This part closes the round opening under a drone's hull, 160 mm across, and carries what sits above and below it. Positions are from its centre, in mm.

- **Hull:** twelve M3 threads on radius 87, every 30° from 15°.
- **Speed controllers:** six, every 60° from the x axis, with M3 threads on radii 43 and 67. They must lose their heat through the part.
- **Power board:** M3 posts on a 45 mm square.
- **Deck posts:** M3 at x 0, y ±74.
- **Payload:** four M4 points at x ±44, y ±75; 81 N down in all.
- **Cables:** 16 mm grommets at x 0, y ±44; 6 mm ones at x ±63, y -21.
- **Barometer:** an 8 mm air hole at x 64, y 21.

A hard landing also pulls the part along x with about 1.3 kN. Leg fittings begin at x ±97. Rain and salt air outside; 50 a year.

Heat, payload and landing pull all point to one metal sheet: 2 mm 5052-H32, laser-cut and anodised for the salt air. All the holes come in the same cut, so their positions agree without a jig.

The disc is 190 mm across. That covers the hull's screw circle with 8 mm to spare and stays 2 mm inside the leg fittings. Even if the whole landing pull crossed the outermost hull screws, where about 82 mm of width is left, it would give 1,300 / (82 x 2) = 7.9 MPa.

The payload's four points get 7.2 mm holes for clinched M4 standoffs. They lie on the same 87 mm radius as the hull screws, so the payload's weight passes into the hull right beside them and hardly bends the sheet. Clinched standoffs of this size need 8 mm from their centres to the edge, or the edge bulges and grips them less. That sets the disc's size: it leaves them 95 - 87 = 8 mm, where one 188 mm across would leave only 7 mm. The controllers lie flat on the metal, which spreads their heat and gives it to the air below.

The part in build123d (millimetres):

```python
"""Belly plate. Closes the hull, carries the payload and spreads the speed controllers' heat."""

from math import cos, radians, sin
from build123d import *

SHEET = 2
CLEAR = {2: 2.4, 3: 3.4, 4: 4.5, 6: 6.6}
BELLY_R = 95  # leaves the clinch standoffs 8 to the edge
BELLY_SCREW_R = 87
ESC_R = 55
ESC_SCREWS = [(-12, 0), (12, 0)]
POWER_HOLES = [(x, y) for x in (-22.5, 22.5) for y in (-22.5, 22.5)]
DECK_POSTS = [(0, 74), (0, -74)]
GROMMETS, GROMMET_D = [(0, -44), (0, 44)], 16
WHISKER_GROMMETS, SMALL_GROMMET_D, BREATHER = [(-63, -21), (63, -21)], 6, (64, 21)
PAYLOAD_FACE = [(x, y) for x in (-44, 44) for y in (-75, 75)]
HANGER_POST_D = 7.2
CUT = Mode.SUBTRACT


def polar(radius, count, start=0):
    return [(radius * cos(radians(start + 360 * k / count)), radius * sin(radians(start + 360 * k / count))) for k in range(count)]


def bosses(points, d, low, high, plane=Plane.XY, mode=Mode.ADD):
    with BuildSketch(plane.offset(low)) as sketch:
        with Locations(*points):
            Circle(d / 2)
    extrude(sketch.sketch, high - low, dir=plane.z_dir, mode=mode)


def holes(points, d, low, high, plane=Plane.XY):
    bosses(points, d, low, high, plane, CUT)


def disc(d, low, high, plane=Plane.XY, mode=Mode.ADD):
    bosses([(0, 0)], d, low, high, plane, mode)


BELLY_SCREWS = polar(BELLY_SCREW_R, 12, 15)

with BuildPart() as plate:
    disc(2 * BELLY_R, 0, SHEET)
    controllers = [point for x, _ in ESC_SCREWS for point in polar(ESC_R + x, 6)]
    holes(BELLY_SCREWS + controllers + POWER_HOLES + DECK_POSTS, CLEAR[3], 0, SHEET)
    holes(PAYLOAD_FACE, HANGER_POST_D, 0, SHEET)  # M4 clinch standoffs
    holes([BREATHER], 8, 0, SHEET)  # lets the barometer read the air outside
    holes(GROMMETS, GROMMET_D, 0, SHEET)
    holes(WHISKER_GROMMETS, SMALL_GROMMET_D, 0, SHEET)

result = plate.part
```
